- Carries a bellows suction cup, leads vacuum to it and gives way when the cup lands.
- Datum: the front face of the fixed guide's bracket, z forward, cup out.
- Guide: two plain bushes with 6 mm bores, between z -18 and 1. The guide's rear end is at z -18. Its floor at z 1, round the front bush's 7.2 mm mouth, must stop the plunger after 8 mm.
- Retainer: DIN 6799 clip, size 4, 0.7 mm thick, against the rear end.
- Spring: stands on z 1; 7.9 mm inside, 9.1 mm outside, 29.5 mm long when free, 0.34 N/mm. It must press with 5 N when the cup is out.
- Vacuum: an M5 elbow for 6 mm tube, to leave on whichever side suits the tool.
- Cup: silicone neck with a 6 mm hole, 3.5 mm long, pushed on by hand; its lip stands 16 mm from the neck's rear end.
- Side load: up to 5.3 N at the lip, where the cup begins to slip.
- 800 a year.

For 5 N the spring must be 15 mm shorter than free, 14.5 mm long, which puts the face it presses on at z 15.5. That face is the rear of a hexagon, 14 mm across flats.

Behind it a 7.6 mm neck fills the spring and keeps it straight. The neck ends at z 9, so its shoulder meets the floor at z 1 after exactly 8 mm. A 5.95 mm rod runs on through both bushes to a groove for the clip. Bending at the front bush, 5.3 N × 42 mm, gives 11 MPa.

The M5 port goes right across the hexagon. The elbow can sit on either side, with a plug opposite. A 4 mm way joins the port to the tip.

The cup stretches over a 6.5 mm nipple behind an 8 mm barb.

Brass C360 cuts cleanly and threads well. The part is turned from hexagon bar, with the slender rod held by a centre; the port is tapped in a jig and the whole is nickel plated.

CAD program (CadQuery, mm):

```python
"""Cup plunger. Rod, hexagon holder with an M5 cross port, and the barb for the cup."""

import math
import cadquery as cq

SLEEVE_L = 18
SPRING_WELL_Z = 1
PLUNGER_D, PLUNGER_STROKE, GUIDE_D, PLUNGER_TAIL = 6, 8, 7.6, 2.8
CLIP_D = 4
CLIP_GROOVE = 0.8
HOLDER_AF, HOLDER_Z, HOLDER_L, HOLDER_PORT_Z, VACUUM_WAY = 14, 15.5, 11.5, 20.5, 4
NIPPLE_D, BARB_D, NIPPLE_L, BARB_L = 6.5, 8, 3.5, 2.5
CUP_Z = HOLDER_Z + HOLDER_L


def spin(points):
    """Revolves a half section of (diameter, height) about the z axis."""
    section = cq.Workplane("XZ").polyline([(d / 2, z) for d, z in points]).close()
    return section.revolve(360, (0, 0, 0), (0, 1, 0))


def hexagon(af, z0, z1):
    """A hexagon with two flats square to x."""
    prism = cq.Workplane("XY", origin=(0, 0, z0)).polygon(6, 2 * af / math.sqrt(3)).extrude(z1 - z0)
    return prism.rotate((0, 0, 0), (0, 0, 1), 30)


def groove(d, root, z, width):
    """Half-section points of a groove, in rising order."""
    return [(d, z - width / 2), (root, z - width / 2), (root, z + width / 2), (d, z + width / 2)]


def plunger_section():
    d, end, stop, barb = PLUNGER_D - 0.05, -SLEEVE_L - PLUNGER_TAIL, SPRING_WELL_Z + PLUNGER_STROKE, CUP_Z + NIPPLE_L
    return [(0, end), (d - 0.8, end), (d, end + 0.4), *groove(d, CLIP_D, -SLEEVE_L - CLIP_GROOVE / 2, CLIP_GROOVE), (d, stop), (GUIDE_D, stop), (GUIDE_D, HOLDER_Z),
            (14.6, HOLDER_Z), (15.8, HOLDER_Z + 0.6), (15.8, CUP_Z - 0.6), (14.6, CUP_Z), (NIPPLE_D, CUP_Z), (NIPPLE_D, barb), (BARB_D, barb),
            (BARB_D, barb + 0.8), (NIPPLE_D - 0.5, barb + BARB_L), (0, barb + BARB_L)]


tip = CUP_Z + NIPPLE_L + BARB_L
port = cq.Workplane("YZ", origin=(-HOLDER_AF / 2, 0, HOLDER_PORT_Z)).circle(5 / 2).extrude(HOLDER_AF)
vacuum_way = cq.Workplane("XY", origin=(0, 0, HOLDER_PORT_Z)).circle(VACUUM_WAY / 2).extrude(tip - HOLDER_PORT_Z)

result = (
    spin(plunger_section())
    .intersect(hexagon(HOLDER_AF, -2 * SLEEVE_L, tip))
    .cut(port)
    .cut(vacuum_way)
)
```
